We need a stiffener for the underside of a rover's deck, three to a rover and 15 a year. The deck is 2 mm aluminium sheet, held along two side walls whose inner faces are 396 mm apart. The stiffener spans between them. Someone may lean on the deck with 200 N right over its middle, and solar modules on top should not be bent much.

Two M3 studs stand 6 mm down from the deck, 186 mm either side of mid-span. A strip at least 28 mm wide, centred on the studs, is free of holes. Wires cross 25 mm below the deck, so stay above them. It is dry inside, with some dust.

The load gives 200 N × 396 mm / 4 = 19.8 N m at mid-span. A flat strip would have too little depth, so I use an extruded angle of 15 × 20 × 1.5 mm, with the 20 mm leg hanging down and 5 mm left to the wires. Its second moment is about 2040 mm⁴. Even if the sheet only keeps it from bending sideways, it sees 133 MPa at the lower edge and sags 1.8 mm. 6063-T6 bears that.

Stock angle only needs sawing to 395 mm, which leaves 0.5 mm to each wall, and two 3.4 mm holes in the upper leg for the studs. The flat 15 mm leg also gives a long face for adhesive, so the sheet and the angle bend together.

The model, in OpenSCAD:

```openscad
// Deck rib. The face at y = 0 lies against the deck, and y points down; z runs along the rib from one end.

$fn = 96;

BODY_W = 436;
SIDE_T = 20;
SIDE_Y = BODY_W / 2 - SIDE_T;
DECK_RIB = [15, 20, 1.5];
DECK_STUD_Y = 186;
CLEAR_M3 = 3.4;
eps = 0.01;

RIB_L = 2 * (SIDE_Y - 0.5);
RIB_STUD_X = (DECK_RIB[0] + DECK_RIB[2]) / 2;

wide = DECK_RIB[0];
high = DECK_RIB[1];
wall = DECK_RIB[2];

module deck_rib_holes() {
    for (y = [-DECK_STUD_Y, DECK_STUD_Y])
        translate([RIB_STUD_X, -eps, RIB_L / 2 + y])
            rotate([-90, 0, 0])
                cylinder(d = CLEAR_M3, h = wall + 2 * eps);
}

module rib() {
    difference() {
        linear_extrude(height = RIB_L)
            polygon([[0, 0], [wide, 0], [wide, wall], [wall, wall], [wall, high], [0, high]]);
        deck_rib_holes();
    }
}

rib();
```
